A mower's track beam hangs outside a 4 mm side plate and tries to twist it. This member runs along the plate's inner face and carries the twist to the front cross tube.
- Front end: butts against the rear face of the cross tube, which spans heights of 280 to 330 mm above the ground.
- Rear end: 629 mm behind that face, where a motor plate and a separate end cap are welded on. The cap has a 4 mm hole that vents the tube.
- Load: 280 N m of torque along its length, in either direction.
- Room: 50 mm inward from the plate. Mounting pads reach up to a height of 290 mm below it, and a moving bar comes down to 343 mm above it.
- Welded and coated with the frame, for outdoor use.
- 600 a year, two in each machine.

Torque decides the section, and only a closed one will do. I choose 40 × 30 mm rectangular tube with a 3 mm wall, in S235. Its wall encloses about 990 mm², so the shear stress is 280,000 / (2 × 990 × 3) = 47 MPa. Slit open, the same wall would see over 700 MPa.

The 40 mm side lies across the machine, inside the 50 mm available. The 30 mm height sits directly on the pads, from 290 to 320 mm. That leaves 23 mm below the moving bar and puts the whole end against the cross tube, with room for a weld above and below.

The tube is sawn square at both ends to 629 mm and has no holes, so nothing interrupts the closed wall.

CAD program (build123d, mm):

```python
"""Side tube. The origin is the centre of its front end, 305 mm above the ground; y points to the rear and z up."""

from build123d import *

BOX_LOW = 280
CROSS = (30, 50)
CROSS_AT = [(-504, 305), (455, BOX_LOW - CROSS[1] / 2)]
SIDE_TUBE, SIDE_TUBE_WALL, SIDE_TUBE_R = (40, 30), 3, 5  # these carry the tracks' twist from the plates to the cross tubes
SIDE_TUBE_Y = (CROSS_AT[0][0] + CROSS[0] / 2, 140)
SIDE_TUBE_L = SIDE_TUBE_Y[1] - SIDE_TUBE_Y[0]
ALONG_Y = Plane((0, 0, 0), (1, 0, 0), (0, 1, 0))
plane = ALONG_Y
size = SIDE_TUBE
wall = SIDE_TUBE_WALL
r = SIDE_TUBE_R
length = SIDE_TUBE_L

with BuildPart() as tube:
    with BuildSketch(plane):
        RectangleRounded(*size, r)
        RectangleRounded(size[0] - 2 * wall, size[1] - 2 * wall, r - wall, mode=Mode.SUBTRACT)
    extrude(amount=length)

result = tube.part
```
